At the end of a robot's upper arm, two parallel rods hang on ball studs. Design the piece that joins the studs to the arm.

The arm is a carbon fibre tube, 50 mm outside and 47 mm inside. From the centre of its end face, the balls' centres lie 20 mm further out, 27 mm below the tube's axis and 50 mm to the left and right. Each stud points straight inward. Its shoulder, 11 mm across, seats 28 mm from the ball's centre, and an M8 thread 16 mm long follows. The studs are tightened to 10 N m.

Each ball may load its stud with 300 N in any direction, and sometimes only one of them is loaded. The arm swings at up to 900°/s, so every gram here costs drive torque. Indoor use, no water. We build 60 a year.

The load is modest, so mass and accurate ball positions decide the shape. I mill it from 6061 in one piece, working from both ends.

A spigot 46.8 mm across and 45 mm long goes into the tube and leaves 0.1 mm all round for epoxy. Its bonded area is about 6,600 mm², so one ball's 300 N, 57 mm off the tube's axis, twists the glue with just 0.11 MPa. A 56 mm collar covers the tube's end.

Below the collar a lobe 44 mm wide carries the stud seats: 100 - 2 x 28 = 44 mm. The M8 threads go in from both sides on one line, and their core holes meet in the middle, so a jig can drill them true to each other. The lobe ends 7 mm below the threads.

A 40 mm bore hollows spigot and collar, stopping 4 mm before the outer face, which stays closed. It leaves 3 mm of metal over the threads. Anodised.

CAD program (FreeCAD, mm):

```python
"""Elbow fitting. z = 0 meets the end of the tube; the ball studs screw in along x."""

import math

import FreeCAD as App
import Part
from FreeCAD import Vector

DROP = 27
COLLAR_D = 56
TUBE_BORE = 47
SPIGOT_L = 45
SPIGOT_BORE = 40
GLUE = 0.2
ELBOW_T, ELBOW_BALL_Z, ELBOW_BLEND, ELBOW_END, LOBE_H, LOBE_R = 32, 20, 6.5, 4, 11, 4
SEAT_W = 44  # between the seats of two ball studs
STUD_M = 8
STUD_THREAD = 16
PITCH = {3: 0.5, 4: 0.7, 5: 0.8, 6: 1, 8: 1.25, 10: 1.5, 12: 1.75, 16: 2}
EDGE = 0.5


def edges_at(shape, z):
    """The edges centred at that height."""
    return [e for e in shape.Edges if abs(e.CenterOfMass.z - z) < 1e-4]


def core(d):
    return round(d - PITCH[d] + 0.01, 1)


def elbow_outline():
    r, x, y = COLLAR_D / 2, SEAT_W / 2, -(DROP + LOBE_H)

    # blend between the collar and the side
    bx = x + ELBOW_BLEND
    centre = Vector(bx, -math.sqrt((r + ELBOW_BLEND)**2 - bx**2), 0)
    on_collar = centre * (r / (r + ELBOW_BLEND))
    on_side = Vector(x, centre.y, 0)
    inward = (on_collar - centre) + (on_side - centre)
    middle = centre + inward * (ELBOW_BLEND / inward.Length)

    k = LOBE_R * (1 - math.sqrt(0.5))
    right = [
        on_collar,
        middle,
        on_side,
        Vector(x, y + LOBE_R, 0),
        Vector(x - k, y + k, 0),
        Vector(x - LOBE_R, y, 0),
    ]
    left = [Vector(-p.x, p.y, 0) for p in right]

    outline = [
        Part.Arc(right[0], Vector(0, r, 0), left[0]),
        Part.Arc(left[0], left[1], left[2]),
        Part.LineSegment(left[2], left[3]),
        Part.Arc(left[3], left[4], left[5]),
        Part.LineSegment(left[5], right[5]),
        Part.Arc(right[5], right[4], right[3]),
        Part.LineSegment(right[3], right[2]),
        Part.Arc(right[2], right[1], right[0]),
    ]
    return Part.Face(Part.Wire([c.toShape() for c in outline]))


STUD_DEPTH = STUD_THREAD + 2.5  # the core holes of two studs meet

fitting = elbow_outline().extrude(Vector(0, 0, ELBOW_T))
fitting = fitting.makeChamfer(4 * EDGE, edges_at(fitting, ELBOW_T))

spigot = Part.makeCylinder((TUBE_BORE - GLUE) / 2, SPIGOT_L, Vector(0, 0, -SPIGOT_L))
spigot = spigot.makeChamfer(EDGE, edges_at(spigot, -SPIGOT_L))
fitting = fitting.fuse(spigot).removeSplitter()

bore = Part.makeCylinder(SPIGOT_BORE / 2, SPIGOT_L + ELBOW_T - ELBOW_END, Vector(0, 0, -SPIGOT_L))
fitting = fitting.cut(bore)

fitting = fitting.cut(
    Part.makeCylinder(core(STUD_M) / 2, SEAT_W, Vector(-SEAT_W / 2, -DROP, ELBOW_BALL_Z), Vector(1, 0, 0))
)
for s in (-1, 1):
    seat = Vector(s * SEAT_W / 2, -DROP, ELBOW_BALL_Z)
    fitting = fitting.cut(Part.makeCylinder(STUD_M / 2, STUD_DEPTH, seat, Vector(-s, 0, 0)))

result = fitting.removeSplitter()
Part.show(result)
```
